This is the bottom sheet of an electric oven's cavity. Take its upper face as datum. The side walls' inner faces are 762 mm apart, and 460 mm lie between the front frame's rear face and the back wall. All four are steel, are joined to the bottom all round, and run on below its upper face, the side walls by 17 mm. Insulation is wound round the outside below that.

A loose floor plate stands on the bottom on its four edges: 11 mm in from the side walls, 4 mm from the frame and 6 mm from the back wall. It may carry 10 kg. Two feet of a 0.75 kg heating element also rest here, 255 mm either side of the middle.

The cavity reaches 350 °C in a fault, and is wetted by fat and cleaners. 3,000 a year.

Heat, fat and cleaners call for vitreous enamel, so the sheet is low-carbon steel, 1 mm thick. It is the enamelling grade DC01EK, since plain DC01 is not made for enamelling and can throw off the enamel in fish scales. It is enamelled together with the cavity after welding, since welding would burn the enamel off. The side walls, back wall and front frame therefore need the same grade, which is asked of their designer.

All four edges fold down 17 mm. The flanges lie flat on the side walls, frame and back wall, which gives a lap for the seam welds outside the cooking space. They end level with the side walls, so the insulation passes under a flat edge.

The floor plate puts its load close to these flanges, 4 to 11 mm from the walls, and so hardly bends the middle of the sheet. Only the light heating element rests further in. The folds stop 2 mm short of each corner, so that neighbouring flanges do not collide in the press brake. No holes are cut, but this leaves an opening about 2 mm square at each corner, which the seam welds along the flanges do not close. Fat and cleaners would run through it into the insulation, where hot fat can catch fire. So once the seams are welded, all four corners are filled with weld, which also joins the ends of the flanges to the walls and frame behind them. The filling is as deep as the flanges, 17 mm, because a bead at the top alone would let out what creeps behind a flange above its seam. It is ground flush with the upper face before the cavity is enamelled. The model below includes these four welds.

CAD program (CadQuery, mm):

```python
"""Oven bottom. Its upper face, the datum, lies at z = 245: the origin is on the floor, under the middle of the oven door's face, and y runs to the rear."""

import cadquery as cq

T = 1  # sheet of DC01EK, bent to an inside radius of one thickness
FRONT = 50
OVEN_X = 381
OVEN_Y = 511
OVEN_BOTTOM = 245
LAP = 17

y = FRONT + T
half_y = (OVEN_Y - y) / 2


def fold(plane, half, reach):
    """Sheet with both ends bent down at half each way, reaching each way along the plane's normal."""
    return (
        cq.Workplane(plane, origin=(0, y + half_y, OVEN_BOTTOM))
        .moveTo(-half, -LAP)
        .lineTo(-half, -2 * T)
        .tangentArcPoint((2 * T, 2 * T))
        .lineTo(half - 2 * T, 0)
        .tangentArcPoint((2 * T, -2 * T))
        .lineTo(half, -LAP)
        .lineTo(half - T, -LAP)
        .lineTo(half - T, -2 * T)
        .tangentArcPoint((-T, T))
        .lineTo(-half + 2 * T, -T)
        .tangentArcPoint((-T, -T))
        .lineTo(-half + T, -LAP)
        .close()
        .extrude(reach, both=True)
    )


# Weld that fills the corners, where the folds stop short; laid in the cavity after the seams
welds = (
    cq.Workplane("XY", origin=(0, y + half_y, OVEN_BOTTOM - LAP))
    .rect(2 * (OVEN_X - T), 2 * (half_y - T), forConstruction=True)
    .vertices()
    .rect(2 * T, 2 * T)
    .extrude(LAP)
)

bottom = fold("XZ", OVEN_X, half_y - 2 * T).union(fold("YZ", half_y, OVEN_X - 2 * T)).union(welds)

result = bottom
```
